A cover is wanted for the hot half of a drum roaster. It stands on a frame 700 mm wide and fills the 864 mm between two upright end plates, whose outline will follow it. The insulated drum has a radius of 246 mm about an axis 265 mm above the frame's top. Sensors and their leads behind it reach 340 mm from the axis, at about its height. Steam and warm air leave through two perforated caps on top, each 60 mm wide inside at its base. The cover also ties the end plates together at the top against a pull of about 100 N, comes off upwards for service, and is wiped daily. A 4 mm rib, a separate part welded inside each end of the cover, takes six M4 screws through the end plate. Make 200 a year.

One folded sheet covers front, top and back, so there is no seam to wipe round and the whole cover lifts off at once. It is 304 stainless, 1.5 mm thick, laser cut and folded four times with a 1.5 mm inside radius.

The sides stand upright at the frame's full 700 mm width, because the sensors need 340 mm behind the axis. They rise 455 mm, then lean in to a top 460 mm wide at 595 mm. The drum ends at 511 mm, which leaves 82 mm above it for warm air to gather.

The sloping shoulders shorten the sheet by about 150 mm against a square box, and their folds stiffen it. It weighs about 18 kg. A 100 N pull along it is trivial for this section.

Two 54 mm holes, 420 mm apart on the top's centre line, open into the vent caps and stay hidden under them.

CAD program (CadQuery, mm):

```python
"""Housing skin."""

import cadquery as cq

SHEET, PLATE = 1.5, 3
BEND_R = 1.5  # inside radius
WIDTH = 700
TUBE = 30
HALF = WIDTH / 2
HOUSING_X0, HOUSING_X1 = TUBE, 900
HOUSING_KNEE, HOUSING_H, HOUSING_TOP = 455, 595, 230
HOUSING = [(HALF, 0), (HALF, HOUSING_KNEE), (HOUSING_TOP, HOUSING_H),
           (-HOUSING_TOP, HOUSING_H), (-HALF, HOUSING_KNEE), (-HALF, 0)]
SKIN_L = HOUSING_X1 - HOUSING_X0 - 2 * PLATE
VENT_PITCH = 420
VENT_OPENING = 54

# The cavity runs out below the open bottom of the skin
CAVITY = [(HALF, -2 * SHEET), *HOUSING[1:-1], (-HALF, -2 * SHEET)]

cavity = (
    cq.Workplane("YZ")
    .polyline(CAVITY).close()
    .offset2D(-SHEET)
    .extrude(SKIN_L / 2, both=True)
    .edges("|X and (not <Z)").fillet(BEND_R)
)

vents = (
    cq.Workplane("XY")
    .rarray(VENT_PITCH, 1, 2, 1)
    .circle(VENT_OPENING / 2)
    .extrude(HOUSING_H)
)

skin = (
    cq.Workplane("YZ")
    .polyline(HOUSING).close()
    .extrude(SKIN_L / 2, both=True)
    .edges("|X and (not <Z)").fillet(BEND_R + SHEET)
    .cut(cavity)
    .cut(vents)
)

result = skin
```
